Insulating body of a terminal block; blocks stand side by side in a closed row. Heights are from the outer face of the rail's lips, distances from the rail's centreline.

1. Snap on a 35 mm rail, lips 1 mm; release by 0.8 x 4 mm blade; hold 80 N crosswise.
2. Hold a bar 32.8 x 4.5 x 2 mm, 6.7 wide at its middle, underside at 19.1.
3. Two clamps, 7.7 x 6.7 x 10 mm, slide at ±12.1, undersides from 13.45 to 17.9; outer tails hang 3.95 lower.
4. Keep two screws captive: heads 5.2 mm from 31.4; necks 3.1 mm from 30.2; 3.85 mm ridges below. Torque 1.6 N m.
5. Admit 4.3 x 4.0 mm wires under the bar, and an 8 x 6.5 mm link sleeve centrally.
6. Four marker grooves per end, 3.1 pitch, 1.5 mm mouth, 2.2 inside.
7. 1000 V; 8 mm air to rail; V-0; -60 to 130 °C.
8. Within 66 x 52 x 9 mm; 2,000,000 yearly.

The row closes one side for me, so I mould a single tray: a 0.8 mm back wall with everything standing on it, 7.9 mm thick. PA6 V-0 insulates, and when moist it bends enough for snaps.

The bar lies on four seats. Two catches with 0.28 mm barbs snap over its edge, and end walls 0.2 mm away stop it lengthwise. Each screw bore is 5.45 mm for the head and narrows to a 3.3 mm lip, which clears the neck and stops the ridge. It has no undercut, so a core pin draws out upward. Funnels shrink to a 4.5 mm throat with a round bottom.

The rail feet hang on thin legs, 34.1 mm apart when free, so the rail spreads them and they grip. Hooks reach 1.1 mm behind the lips. A floor rib and a hollow base lie between the clamps and the rail.

The mould opens across the thickness, with 0.5 degrees of draft and pockets that keep the walls even.

The model, in build123d:

```python
"""Housing: x across the rail from its centreline, y up, z from the closed back to the open side.

y starts at the underside of the feet; the brief's heights start at y = 6.8 (SEAT_Y).
"""

from math import radians, tan
from build123d import *

LENGTH, HEIGHT, THICK = 60, 46.5, 7.9
DRAFT, CORNER_R = 0.5, 0.3
BACK = 0.8  # back wall
LEDGE_Z, CHEEK_Z, GUIDE_Z, RING_Z = 1.2, 1.8, 2, 3  # heights of the steps on the back wall
PEG_Z, PANEL_Z, FOOT_Z = 6.2, 6.5, 7
AXIS_X, AXIS_Z = 12.1, 4.35  # the screws' axes
TOWER_X, TOWER_R, ROOF_Y, CHANNEL_Y, RIM_Y = 5.1, 3.75, 37.2, 38.7, 45.45
MOUTH_D = 5.7
BORE_D = 5.45  # guides the screw's head
LIP_D, LIP_H, LIP_EDGE = 3.3, 0.8, 0.45  # under the head, where the core pin draws freely
CHEEK_SLOT, CHEEK_SLOT_X, CHEEK_SLOT_Z = 3.6, 6.2, 3.8
WALL_X = 16.6  # end wall of a yoke's chamber
HOLE_D, HOLE_Y, RING_R, STEM_W, STEM_L = 3.7, 16.4, 2.55, 1.2, 8.8
DISC_R, DISC_Y, DISC_Z = 3.5, 10.9, 1.5  # thickens the back wall at the gate
SOCKET_D, SOCKET_X, SOCKET_Y = 2.1, 23.1, 15.6  # for the pins of an end plate
EJECTOR_D, MARK_D, MARK_H = 1.3, 1.1, 0.1
SHOULDER_AT, SHOULDER_ANGLE, GROOVES, GROOVE_PITCH = (20.5, 40.75), -45, 4, 3.1  # for snap-in markers
TOOTH_W, TOOTH_H, TOOTH_R = 1.8, 1.2, 0.58
FUNNEL_R, THROAT_R = 0.6, 2.1  # the round throat leads a wire into the yoke's V, and passes gauge A5 of IEC 60947-1
FUNNEL = [(WALL_X - 0.2, (23.65, AXIS_Z), 4.5, 4.5, THROAT_R), (WALL_X + 0.4, (23.65, AXIS_Z), 4.55, 4.55, THROAT_R),
          (20, (24.15, 4), 8.35, 6.3, FUNNEL_R), (26.5, (25.4, 4), 16.6, 6.5, FUNNEL_R)]
RAIL_W, RAIL_T, SEAT_Y, ROOT_Y = 35, 1, 6.8, 11.9
SPRING_IN = 0.45  # the rail spreads each foot by this much, so the legs press on its edges
HOOK_REACH, HOOK_FALL = 1.1, 0.2  # the hook's slope wedges the rail's lip against the seat
LOOP_X = 19.95  # the loop stops a foot under a wire's pull before the other hook is off the rail
LEG_X, HOOK_Y = RAIL_W / 2 - SPRING_IN, SEAT_Y - RAIL_T
BAR_T = 2
BAR_Y = 25.9
BAR_W = 4.5  # fills the yoke, so that no strand gets by
BAR_TOP = BAR_Y + BAR_T
SLOT_TOP, SLOT_FLOOR = BAR_TOP + 0.15, BAR_Y - 0.07
SEAT_Z, CATCH_Z = AXIS_Z - BAR_W / 2, AXIS_Z + BAR_W / 2 + 0.1
CATCH_X, CATCH_W, NOSE_W, NOSE_R = 6.95, 1.4, 1, 0.25  # 0.6 off the slotted wall's knob for the mould's steel
CATCH_IN, CATCH_OUT = CATCH_X - CATCH_W / 2, CATCH_X + CATCH_W / 2
BARB, BARB_RAMP = 0.28, 0.15  # low and sloped, so that the catch bends off the core
BODY = [(TOWER_X, CHANNEL_Y, 0.15), (TOWER_X, HEIGHT, 0.7), (16.8, HEIGHT, 0.45), (16.55, 45.6), (17, 44.65), (24.8, 36.85),
        (25.3, 36.85), (25.8, 37.2), (26.3, 36.6), (18.6, 25.1, 15), (28.3, 14.3, 0.6), (27.3, 13.5)]
RIGHT_FOOT = [(27.3, 12.9), (28.1, 12.5, 0.5), (28.1, 11.25, 0.6), (25.9, 11.25, 0.8), (23.8, 3.8, 0.4), (25.85, 3.4),
              (25.85, 5.1, 0.6), (27.5, 5.1, 1), (27.5, 2, 1.6)]
LEFT_FOOT = [(27.3, 12.7), (31.9, 12.65, 0.65), (31.9, 11.25, 0.65), (30.7, 11.2), (30.3, 10.85), (27.9, 10.85, 0.7), (26.2, 3.7),
             (27.8, 3.2), (28.3, 4.7, 1.5), (29.6, 5.6, 1), (30.9, 5.5, 1), (30.9, 2, 1.8)]
HOOK = [(18.7, -0.05, 1.5), (17.5, 0.35, 1), (16.35, 3, 5), (LEG_X - HOOK_REACH, HOOK_Y - HOOK_FALL, 0.2), (LEG_X, HOOK_Y),
        (17.65, 8.8, 8), (17.65, ROOT_Y, 0.7), (16.05, ROOT_Y, 0.5), (16.05, SEAT_Y), (14.6, SEAT_Y), (14.3, 7.1)]
RIGHT_WINDOW = [(18.45, ROOT_Y, 0.7), (LOOP_X, ROOT_Y), (LOOP_X, 5.5), (22, 5.1), (23.1, ROOT_Y), (25.2, ROOT_Y), (24.2, 7.7, 5), (23, 4),
                (18.15, 4.85), (18.25, 8.8, 8)]
LEFT_WINDOW = [(18.45, ROOT_Y, 0.7), (LOOP_X, ROOT_Y), (LOOP_X, 5.5), (22.3, 4.9), (23.7, 7.2, 5), (25.1, 10.85), (27, 10.85),
               (26.35, 7.2, 5), (25.25, 3.45), (18.15, 4.85), (18.25, 8.8, 8)]
LOOP_WINDOW = [(21, 11.45), (24.2, 11.45), (23.2, 8.4, 5), (22.1, 6.5), (21, 6.7)]
LOOP_POCKET = [(20.95, 11.8), (22.25, 11.8), (21.6, 6.4, 0.3), (20.9, 6.4, 0.3)]
RIGHT_SOLE = [(17.1, 4.35), (23.5, 3.15), (23.5, 2.1), (18.2, 0.55, 0.7)]
LEFT_SOLE = [(17.1, 4.25), (24.5, 2.75, 0.35), (24.5, 2.05, 0.35), (18.2, 0.55, 0.7)]
FOOT_R = 0.5
RIGHT_WEB = [(24.5, 3), (26.6, 3), (26.6, 4.95), (24.8, 4.95)]
LEFT_WEB = [(26.1, 2.8), (29.6, 2.8), (29.6, 5.45), (27.3, 5.45)]
RELIEF = [(16.6, 13.6), (16.6, 13.2), (24.4, 13.2), (24.4, 12.1, 0.6)]
RIGHT_RELIEF = [(26.8, ROOT_Y), (27.4, 10.5), (33, 10.5), (33, -1)]
LEFT_RELIEF = [(30.6, ROOT_Y), (30.9, 10.5), (33, 10.5), (33, -1)]
BASE = [(16.8, 8.55), (16.8, 6.2)]
RIGHT_TIP = [(23.2, 8.55), (22.5, 4.6), (19.3, 5.1), (19.3, 8.55)]
LEFT_TIP = [(25.2, 8.55), (23, 4.4), (19.3, 5.1), (19.3, 8.55)]
CHAMBER = [(4.6, 41), (4.6, 38.9, 0.15), (8.35, 39.45, 0.5), (8.35, 37.7), (7.3, 37.6), (4.45, 34.9), (4.45, SLOT_TOP),
           (5.7, SLOT_TOP, 0.6), (5.7, 29.3, 0.6), (5.35, 29.6, 0.15), (5.35, 34.5), (7.6, 36.7), (8.5, 36.7), (9, ROOF_Y),
           (15.2, ROOF_Y), (15.6, 36.75), (18.7, 36.75), (18.7, 28.6), (17.9, BAR_TOP), (WALL_X, BAR_TOP, 0.15), (WALL_X, 20.2, 0.15),
           (17.85, 19.8), (17.85, 15.05), (13.4, 15.05), (5.8, 18.75), (5.8, SLOT_FLOOR, 0.15), (4.75, SLOT_FLOOR, 0.15), (4.75, 18.7),
           (1.6, 18.7), (0.8, 19.15, 2.4)]
BASE_POCKET = [(4.5, 17.85), (5.9, 17.65), (13.3, 14.05), (15.25, 14.05), (15.25, 8.1)]
TOWER_POCKET = [(13.8, 44.3), (18.7, 39.4), (18.7, 37.7, 0.5), (15.6, 37.7), (15.2, 38.1), (13.8, 38.1)]
SHOULDER_POCKET = [(19.65, 38.45, 0.5), (23.75, 34.35), (22.75, 32.2, 1), (19.65, 29.5, 0.5)]
FUNNEL_POCKET = [(18.5, 19.5, 0.5), (22.2, 18, 0.5), (22.2, 17.05, 0.5), (18.5, 17.05)]
ROOT_POCKET = [(16.4, 12.9), (16.4, 13.95), (18.5, 13.95), (18.5, 16.05, 0.5), (19.8, 16.05), (20.2, 15.6), (21.1, 15.5),
               (21.6, 13.65, 1.8), (24, 13.65, 1.8), (24.8, 14.3, 0.5), (25.6, 14, 0.5), (25.6, 12.9, 0.6)]
PANEL = [(5.95, RIM_Y), (10.4, RIM_Y), (10.4, 38.1), (5.95, 38.1)]
GROOVE = [(0.75, 1.1), (0.75, -0.2), (1.15, -0.6), (1.1, -1.3, 0.4)]
LEDGE = [(5.3, 18.4), (13.3, 14.5), (18.1, 14.5), (18.1, 20), (16.9, 20.5), (16.9, 26.9), (19.1, 28.3), (19.1, ROOF_Y), (16.3, ROOF_Y),
         (16.3, 17.7), (7.45, 17.7), (7.45, 32.5), (5.3, 32.5)]
LINTEL = [(7, 35.85), (17, 35.85), (17, 37.5), (8.5, 37.5), (7, 36.5)]
CHEEK = [(5.2, 35), (8.7, 37.3), (8.7, 40), (5.2, 40)]
GUIDE = [(4.9, 31.8), (7.6, 31.8), (7.6, ROOF_Y), (4.9, 34.7)]
BAR_SEAT = [(4.6, 25.4), (6.1, 25.4), (6.1, 27.6), (5.6, 27.9), (5.6, 28.5), (4.6, 28.5)]
TIP_SEAT = [(16.15, 26, 0.15), (17.2, 26), (17.2, 27.8), (16.15, 27.8, 0.15)]  # props the bar's end against the screws' torque
PEG = [(7.55, 13.1), (9.15, 13.1), (9.15, 14.4, 0.15), (8.8, 14.4), (8.35, 14.85, 0.5), (7.9, 14.4), (7.55, 14.4, 0.15)]
CROSS_RIB = [(5.2, 25.3, 0.15), (5.2, 24.6, 0.15)]
SKIRTING = [(15.6, 8.5, 0.15), (15.6, 7.6, 0.15)]
RIB_EJECTORS = [(5.15, 23.5), (5.3, 18.15), (7.15, 7.8)]
EJECTOR_MARKS = [(20.65, 16.3), (25.85, 14.95)]
FOOT_EJECTORS = [(20.45, 3.6), (19.75, 1), (-21.5, 3.4), (-19.7, 0.95), (-20.8, 7.4)]
CATCH = [(BAR_TOP, BACK), (30.3, BACK), (29, 7.8), (BAR_TOP + 0.2, 7.8), (BAR_TOP - BARB, 7.1),
         (BAR_TOP - BARB, CATCH_Z + BARB_RAMP), (BAR_TOP, CATCH_Z)]
BEVEL = [(24.3, THICK), (BAR_Y, FOOT_Z), (BAR_Y, THICK)]
NOSE = [(CATCH_IN, 27.55), (CATCH_IN + NOSE_W, 27.55), (CATCH_IN + NOSE_W, 28.1), (CATCH_OUT, 28.9), (CATCH_OUT, 31), (CATCH_IN, 31)]
BORE = [(LIP_D / 2, ROOF_Y - 1), (LIP_D / 2, ROOF_Y + LIP_EDGE), (LIP_D / 2 + LIP_EDGE, ROOF_Y + LIP_H),
        (BORE_D / 2, ROOF_Y + LIP_H), (MOUTH_D / 2, HEIGHT)]


def flipped(corners):
    """The same corners across the y axis."""
    return [(-x, *rest) for x, *rest in reversed(corners)]


def whole(half):
    return flipped(half) + half


def outline(corners, radius=CORNER_R):
    """A face with rounded corners."""
    with BuildSketch() as sketch:
        with BuildLine():
            FilletPolyline([c[:2] for c in corners], radius=[(*c, radius)[2] for c in corners], close=True)
        make_face()
    return sketch.face()


def pair(corners):
    return [outline(corners), outline(flipped(corners))]


def discs(diameter, places):
    with BuildSketch() as sketch, Locations(places):
        Circle(diameter / 2)
    return list(sketch.faces())


def drafted(face, start, end):
    """A prism between two levels that narrows toward the second."""
    prism = Solid.extrude(Pos(Z=start) * face, (0, 0, end - start))
    sides = prism.faces().filter_by(Plane.XY, reverse=True)
    return prism.draft(sides, Plane((0, 0, start), z_dir=(0, 0, end - start)), DRAFT)


def raised(faces, top):
    """Ribs from the back up to a level."""
    return [drafted(face, 0, top) for face in faces]


def sunk(faces, floor):
    """Pockets from the open side down to a level."""
    return [drafted(face, THICK, floor) for face in faces]


def funnel():
    """The wire's way in."""
    with BuildPart() as room:
        for x, middle, height, width, radius in FUNNEL:
            h, w = height / 2, width / 2
            section = outline([(-h, -w, radius), (h, -w), (h, w), (-h, w, radius)], FUNNEL_R)
            with BuildSketch(Plane.YZ.offset(x)), Locations(middle):
                add(section)
        loft(ruled=True)
    return room.part


def tower_rooms():
    """The screw's bore down through its lip, and the slot between the tower's cheeks."""
    with BuildPart() as rooms:
        with BuildSketch(Plane((AXIS_X, 0, AXIS_Z))):
            Polygon((0, ROOF_Y - 1), *BORE, (0, HEIGHT), align=None)
        revolve(axis=Axis((AXIS_X, 0, AXIS_Z), (0, 1, 0)))
        with BuildSketch(Plane.ZX.offset(HEIGHT)), Locations((CHEEK_SLOT_Z, CHEEK_SLOT_X)):
            RectangleRounded(CHEEK_SLOT, CHEEK_SLOT, CORNER_R)
        extrude(amount=CHANNEL_Y - HEIGHT, taper=DRAFT)
    return rooms.part


def catch():
    """The arm that snaps over the bar's edge."""
    with BuildPart() as arm:
        with BuildSketch(Plane.YZ.offset(CATCH_X)):
            Polygon(CATCH, align=None)
        extrude(amount=CATCH_W, both=True)
        add(raised([outline(NOSE, NOSE_R)], THICK), mode=Mode.INTERSECT)
    return arm.part


shoulder = Location(SHOULDER_AT, SHOULDER_ANGLE)
with BuildSketch() as teeth:
    with Locations(shoulder), GridLocations(GROOVE_PITCH, 0, GROOVES - 1, 1):
        RectangleRounded(TOOTH_W, TOOTH_H, TOOTH_R)
    mirror(about=Plane.YZ)
groove = outline(whole(GROOVE))
with BuildSketch() as grooves:
    with Locations(shoulder), GridLocations(GROOVE_PITCH, 0, GROOVES, 1):
        add(groove)
    mirror(about=Plane.YZ)
with BuildSketch() as ring:
    with Locations((0, HOLE_Y)):
        Circle(RING_R)
        Rectangle(STEM_W, STEM_L, align=(Align.CENTER, Align.MAX))
    fillet(ring.vertices().filter_by_position(Axis.X, -STEM_W, STEM_W), CORNER_R)
with BuildSketch(Plane.XY.offset(FOOT_Z)) as relief:
    add(outline(RELIEF + RIGHT_RELIEF + flipped(RELIEF + LEFT_RELIEF)))
    add([outline(c) for c in (whole(BASE), RIGHT_TIP, flipped(LEFT_TIP))], mode=Mode.SUBTRACT)

with BuildPart() as housing:
    add(raised([outline(BODY + RIGHT_FOOT + HOOK + flipped(BODY + LEFT_FOOT + HOOK)), *teeth.faces()], THICK))
    # Chambers and pockets
    pockets = [outline(whole(CHAMBER)), outline(whole(BASE_POCKET))]
    pockets += pair(TOWER_POCKET) + pair(SHOULDER_POCKET) + pair(FUNNEL_POCKET) + pair(ROOT_POCKET)
    add(sunk(pockets, BACK) + sunk(pair(PANEL), PANEL_Z), mode=Mode.SUBTRACT)
    # Round towers, flat where they reach the open side
    with BuildSketch(Plane.XZ.offset(-RIM_Y - CORNER_R)):
        with Locations(whole([(AXIS_X, AXIS_Z)])):
            Circle(TOWER_R)
            Trapezoid(2 * (TOWER_R + AXIS_Z * tan(radians(DRAFT))), AXIS_Z, 90 - DRAFT, align=(Align.CENTER, Align.MAX))
        Rectangle(LENGTH, 2 * THICK, mode=Mode.INTERSECT)
    extrude(amount=RIM_Y - ROOF_Y)
    # Marker grooves
    add(sunk(grooves.faces(), CHEEK_Z), mode=Mode.SUBTRACT)
    # Open-frame feet
    for floor, rooms in ((0, [RIGHT_WINDOW, flipped(LEFT_WINDOW), flipped(LOOP_WINDOW)]),
                         (BACK, [RIGHT_SOLE, flipped(LEFT_SOLE)]), (GUIDE_Z, [LOOP_POCKET])):
        add(sunk([outline(c, FOOT_R) for c in rooms], floor), mode=Mode.SUBTRACT)
    add(raised([outline(RIGHT_WEB), outline(flipped(LEFT_WEB))], LEDGE_Z))
    # Steps, ribs, pegs and ejector pads
    for corners, top in ((LEDGE, LEDGE_Z), (LINTEL, LEDGE_Z), (CHEEK, CHEEK_Z), (GUIDE, GUIDE_Z),
                         (BAR_SEAT, SEAT_Z), (TIP_SEAT, SEAT_Z), (PEG, PEG_Z)):
        add(raised(pair(corners), top))
    add(raised(discs(2 * DISC_R, [(0, DISC_Y)]), DISC_Z))
    add(raised([outline(whole(CROSS_RIB)), outline(whole(SKIRTING))], CHEEK_Z))
    add(raised(ring.faces(), RING_Z))
    add(raised(discs(EJECTOR_D, whole(RIB_EJECTORS) + FOOT_EJECTORS), THICK))
    add(sunk(discs(MARK_D, whole(EJECTOR_MARKS)), THICK - MARK_H), mode=Mode.SUBTRACT)
    extrude(relief.sketch, THICK, dir=(0, 0, 1), mode=Mode.SUBTRACT)
    # Sockets, through hole, screw bores and funnels
    add(sunk(discs(SOCKET_D, whole([(SOCKET_X, SOCKET_Y)])), CHEEK_Z) + sunk(discs(HOLE_D, [(0, HOLE_Y)]), 0), mode=Mode.SUBTRACT)
    for room in (tower_rooms(), funnel()):
        add([room, room.mirror(Plane.YZ)], mode=Mode.SUBTRACT)
    # The bar's lead-in, and the catches that snap over its edge
    with BuildSketch(Plane.YZ):
        Polygon(BEVEL, align=None)
    extrude(amount=CATCH_X, both=True, mode=Mode.SUBTRACT)
    add([catch(), catch().mirror(Plane.YZ)])

result = housing.part
```
